Between the seams at z = 45 and z = 205 mm of a self-cooled servo motor, this housing holds the stator yoke, takes its 129 Nm of peak reaction and passes some 350 W of heat outward. The yoke is 170.24 mm in diameter when cold and lies from z = 58 to 184; at each seam a neighbour offers a 178 H7 recess 7.5 mm deep, to be sealed by a 174 x 2 O-ring, and a 5 mm dowel at (39, -88) that stands up to 10 mm into the housing. Four M8 tie screws run right through at (85, 50.5) and its quarter turns and clamp with 20 kN each, the outline must continue the neighbours' eight lobes, 190 mm across flats and 185 mm across the corner valleys, coolant is sprayed at it, and 3,000 are needed a year.

Everything that runs the full length, from lobes to screw passages, can be part of one section, so the housing is a sawn length of extruded 6063-T6. The passages are 10 mm wide and need no drilling for M8.

The bore is extruded at 168 mm and turned to 170 from the rear, which leaves a 1 mm shoulder at z = 58 to stop the yoke. That gives 0.24 mm of interference. At 150 °C the bore grows by 170 x 23e-6 x 130 = 0.5 mm, so the yoke drops in. Cold, the 7.5 mm wall at the valleys sees at most 0.24 / 170 x 70,000 = 99 MPa. The tight fit carries both torque and heat.

Each end has a 7 mm spigot with an O-ring groove. The shrink fit swells the spigots, more in front, where the yoke is 13 mm from the seam and not 21. So they are turned to 177.88 in front and 177.92 behind. The dowel holes are 5.1 mm wide and 11 mm deep.

CAD program (CadQuery, mm):

```python
"""Stator housing."""

import math
import cadquery as cq

FLANGE = 192
HALF, LOBE_R, LOBE_OFFSET = 95, 10, 50.5
LOBE_OUT = HALF - LOBE_R
VALLEY_R, VALLEY_BLEND, CROWN_R, CROWN_BLEND = 92.5, 8, 190, 3
GROOVE_W, GROOVE_DEEP, GROOVE_FIRST, GROOVE_PITCH = 3, 1, 21, 7
GROOVE_X = [side * (GROOVE_FIRST + k * GROOVE_PITCH) for side in (-1, 1) for k in range(4)]
MARK_R, MARK_Y = 0.7, (82, 86)
STATOR_Z = 45
RING_Z = 205
SPIGOT_L = 7
STATOR_FRONT_SPIGOT_D, STATOR_REAR_SPIGOT_D = 177.88, 177.92  # turned js7; shrunk onto the yoke, the housing swells them to f7
SPIGOT_ROOT_R = 0.4
ORING_FLOOR_D = 174.6
ORING_GROOVE = 2.8
ORING_AT = 3.2
LEAD_IN = 0.8
DOWEL_AT = (39, -88)
DOWEL_FREE = 5.1
DOWEL_DEEP = 11
STATOR_D = 170
STACK_Z = 58
THREAD = {3: (0.5, 2.5, 3.4), 4: (0.7, 3.3, 4.5), 5: (0.8, 4.2, 5.5), 6: (1, 5, 6.6), 8: (1.25, 6.8, 9), 10: (1.5, 8.5, 11)}


def turned(point, angle):
    """The point (x, y), turned about the origin."""
    c, s = math.cos(math.radians(angle)), math.sin(math.radians(angle))
    return (point[0] * c - point[1] * s, point[0] * s + point[1] * c)


def around(point, count, start=0):
    return [turned(point, start + k * 360 / count) for k in range(count)]


def lean(length, angle):
    return length * math.tan(math.radians(angle))


COVER_HOLES = around((LOBE_OFFSET, LOBE_OUT), 4)
TIE_HOLES = around((LOBE_OUT, LOBE_OFFSET), 4)


def lobed_body(z, length):
    """The eight-lobed body, from z up."""
    base = cq.Workplane("XY", origin=(0, 0, z))
    side = LOBE_OFFSET + LOBE_R

    # Where the crown of a side face runs into a lobe
    across = LOBE_OUT - HALF + CROWN_R
    reach = math.hypot(across, LOBE_OFFSET)
    angle = math.atan2(LOBE_OFFSET, across) - math.acos((CROWN_R**2 + reach**2 - LOBE_R**2) / (2 * CROWN_R * reach))
    x, y = HALF - CROWN_R + CROWN_R * math.cos(angle), CROWN_R * math.sin(angle)

    crowned = (
        base.moveTo(x, -y)
        .threePointArc((HALF, 0), (x, y))
        .threePointArc((HALF, LOBE_OFFSET), (LOBE_OUT, side))
        .lineTo(-LOBE_OUT, side)
        .threePointArc((-HALF, LOBE_OFFSET), (-x, y))
        .threePointArc((-HALF, 0), (-x, -y))
        .threePointArc((-HALF, -LOBE_OFFSET), (-LOBE_OUT, -side))
        .lineTo(LOBE_OUT, -side)
        .threePointArc((HALF, -LOBE_OFFSET), (x, -y))
        .close()
        .extrude(length)
    )
    upright = base.rect(2 * side, 2 * HALF).extrude(length).edges("|Z").fillet(LOBE_R)
    body = crowned.union(upright).union(base.circle(VALLEY_R).extrude(length))
    body = (
        body.edges("|Z")
        .filter(lambda e: abs(math.hypot(e.Center().x, e.Center().y) - VALLEY_R) < 0.01)
        .fillet(VALLEY_BLEND)
    )
    return (
        body.edges("|Z")
        .filter(lambda e: abs(e.Center().x) > LOBE_OUT and abs(e.Center().y) < LOBE_OFFSET - 0.01)
        .fillet(CROWN_BLEND)
    )


def groove(x, z, floor, width, length):
    """One of the top grooves, running out above the top face."""
    return (
        cq.Workplane("XY", origin=(0, 0, z))
        .polyline([(x - width / 2 + 0.3, floor), (x + width / 2 - 0.3, floor), (x + width / 2 + 0.3, floor + 2), (x - width / 2 - 0.3, floor + 2)])
        .close()
        .extrude(length)
    )


def spigot_cut(z, way, d):
    """What is turned away round a spigot that stands on the seam at z and points along way."""
    r, tip = d / 2, z + way * SPIGOT_L
    near, far = (z + way * (ORING_AT + side * ORING_GROOVE / 2) for side in (-1, 1))
    return (
        cq.Workplane("XZ")
        .moveTo(FLANGE, z)
        .lineTo(r + SPIGOT_ROOT_R, z)
        .tangentArcPoint((r, z + way * SPIGOT_ROOT_R), relative=False)
        .lineTo(r, near)
        .lineTo(ORING_FLOOR_D / 2, near)
        .lineTo(ORING_FLOOR_D / 2, far)
        .lineTo(r, far)
        .lineTo(r, tip - way * LEAD_IN)
        .lineTo(r - LEAD_IN, tip)
        .lineTo(r - LEAD_IN, tip + 2 * way)
        .lineTo(FLANGE, tip + 2 * way)
        .close()
        .revolve(360, (0, 0, 0), (0, 1, 0))
    )


def dowel_hole(d):
    """A blind hole, from z = 0 down."""
    return (
        cq.Workplane("XZ")
        .polyline([(0, 0), (d / 2 + 0.5, 0), (d / 2, -0.5), (d / 2, -DOWEL_DEEP), (0, -DOWEL_DEEP - lean(d / 2, 31))])
        .close()
        .revolve(360, (0, 0, 0), (0, 1, 0))
    )


front, rear, r = STATOR_Z - SPIGOT_L, RING_Z + SPIGOT_L, STATOR_D / 2
length = rear - front

# The extruded section, with stock in its bore
housing = lobed_body(front, length)
for x in GROOVE_X:
    housing = housing.cut(groove(x, front, HALF - GROOVE_DEEP, GROOVE_W, length))
section = cq.Workplane("XY", origin=(0, 0, front))
housing = (
    housing.cut(section.pushPoints([(-LOBE_OFFSET - LOBE_R, y) for y in MARK_Y]).circle(MARK_R).extrude(length))
    .cut(section.circle(r - 1).extrude(length))
    .cut(section.pushPoints(TIE_HOLES + COVER_HOLES).circle(THREAD[8][2] / 2 + 0.5).extrude(length))
)

housing = housing.cut(spigot_cut(STATOR_Z, -1, STATOR_FRONT_SPIGOT_D))
housing = housing.cut(spigot_cut(RING_Z, 1, STATOR_REAR_SPIGOT_D))

# The yoke stops on a shoulder in the bore
bore = (
    cq.Workplane("XZ")
    .polyline([(0, STACK_Z), (r, STACK_Z), (r, rear - 1), (r + 0.5, rear), (0, rear)])
    .close()
    .revolve(360, (0, 0, 0), (0, 1, 0))
)
housing = housing.cut(bore)

dowel = dowel_hole(DOWEL_FREE)
housing = housing.cut(dowel.rotate((0, 0, 0), (1, 0, 0), 180).translate((*DOWEL_AT, STATOR_Z)))
housing = housing.cut(dowel.translate((*DOWEL_AT, RING_Z)))

result = housing
```
